This part closes the right side of a control cabinet and carries its supply connections. The opening in the steel tube frame is 600 mm wide and 575 mm high; the tubes are 50 mm deep with 3 mm corner radii, and the outside should lie flush with them. Measured from the opening's lower front corner, back and up, it holds a 22 mm main switch at (470, 462), an M20 power inlet at (510, 62) and an M20 air inlet at (430, 62). The M20 threads are 10 mm long and take a 6 mm lock nut. Loads are a hand on the switch and a tug on a cable. The yearly need is 30, for indoor use.

A flat sheet this size would drum and flex when the switch is turned, so all four edges are folded inward by 20 mm. The folds stiffen it and give a face that runs along the frame tubes, where it can be welded.

The material is 1.5 mm DC01, laser-cut and folded, then powder-coated with the frame. The M20 fittings leave 10 - 6 = 4 mm for the wall, so 1.5 mm clamps easily. The outside is 598 x 573 mm, in the middle of the opening. The opening's own 600 x 575 mm would leave no play: a frame welded 1 mm narrow or a fold 0.5 mm out would keep the panel from going in. The gap of 1 mm on each side is closed by the weld. The bends have an outer radius of 3 mm, like the tube corners, so the joint is an even groove.

The switch gets a 22.3 mm hole and the two inlets 20.5 mm each. All three are cut with the outline, so they cost no extra set-up.

The model, in build123d:

```python
"""Right panel.

The origin is the middle of the outer face, 300 behind and 287.5 above the opening's lower front corner; x points out of the cabinet, y back and z up.
"""

from build123d import *

REAR = (0, 1, 0)
RIGHT = (1, 0, 0)
HANGING = (Align.CENTER, Align.CENTER, Align.MAX)
CUT = Mode.SUBTRACT
PANEL_HOLE = 22.3  # for the 22 mm main switch, to IEC 60947-5-1
WIDTH, TABLE_Z, TABLE_T = 1400, 790, 15
DEPTH = 700
TUBE = 50
SILL_Z, PAD_T = 88, 12
SILL_TOP, TOP_RAIL_Z = SILL_Z + TUBE, TABLE_Z - TABLE_T - PAD_T - TUBE
SHEET = 1.5
FOLD = 20
PANEL_GAP = 1  # on each side, for the errors of frame and folds; the weld closes it
DOOR_Z = (SILL_TOP + TOP_RAIL_Z) / 2
SWITCH_YZ, INLET_YZ, AIR_INLET_YZ = (520, 600), (560, 200), (480, 200)


def aimed(origin, z, x):
    return Plane(origin, x_dir=x, z_dir=z).location


def seen(place, places):
    """The places in the coordinates of a piece."""
    return [place.inverse() * other for other in places]


SIDE_PANEL_AT = [Pos(side * WIDTH / 2, DEPTH / 2, DOOR_Z) for side in (-1, 1)]
SWITCH_AT, INLET_AT, AIR_INLET_AT = (aimed((WIDTH / 2, *yz), RIGHT, REAR) for yz in (SWITCH_YZ, INLET_YZ, AIR_INLET_YZ))


def block(x0, x1, y0, y1, z0, z1, mode=Mode.ADD):
    with Locations(((x0 + x1) / 2, (y0 + y1) / 2, (z0 + z1) / 2)):
        Box(abs(x1 - x0), abs(y1 - y0), abs(z1 - z0), mode=mode)


def bore(places, d, depth):
    with Locations(*places):
        Cylinder(d / 2, depth, align=HANGING, mode=CUT)


def folded(plane, length, width, t, flanges):
    """A sheet on the plane with flanges of these outside heights at -x, +x, -y and +y; inner radius t."""
    left, right, near, far = flanges
    boxed = all(flanges)
    with BuildPart() as sheet:
        block(2 * t * bool(left) - length / 2, length / 2 - 2 * t * bool(right), 2 * t * bool(near) - width / 2, width / 2 - 2 * t * bool(far), 0, t)
        for height, angle, half, span, gap in zip(flanges, (180, 0, -90, 90), (length / 2,) * 2 + (width / 2,) * 2, (width,) * 2 + (length,) * 2, (t + 0.2,) * 2 + (0,) * 2):
            if height:
                with BuildPart(mode=Mode.PRIVATE) as flange:
                    with Locations(Pos(half - 2 * t, 0, 2 * t) * Rot(90, 0, -90)):
                        Cylinder(2 * t, span - 4 * t * boxed, 90, align=(Align.MIN, Align.MIN, Align.CENTER))
                        Cylinder(t, span, mode=CUT)
                    block(half - t, half, gap * boxed - span / 2, span / 2 - gap * boxed, 2 * t, height)
                add(flange.part.rotate(Axis.Z, angle))
    add(sheet.part.moved(plane.location))


side = 1
ways = [(SWITCH_AT, PANEL_HOLE), (INLET_AT, 20.5), (AIR_INLET_AT, 20.5)]

with BuildPart() as panel:
    folded(Plane((0, 0, 0), x_dir=REAR, z_dir=(-side, 0, 0)), DEPTH - 2 * TUBE - 2 * PANEL_GAP, TOP_RAIL_Z - SILL_TOP - 2 * PANEL_GAP, SHEET, (FOLD,) * 4)
    for place, d in ways:
        bore(seen(SIDE_PANEL_AT[side > 0], [place]), d, SHEET)

result = panel.part
```
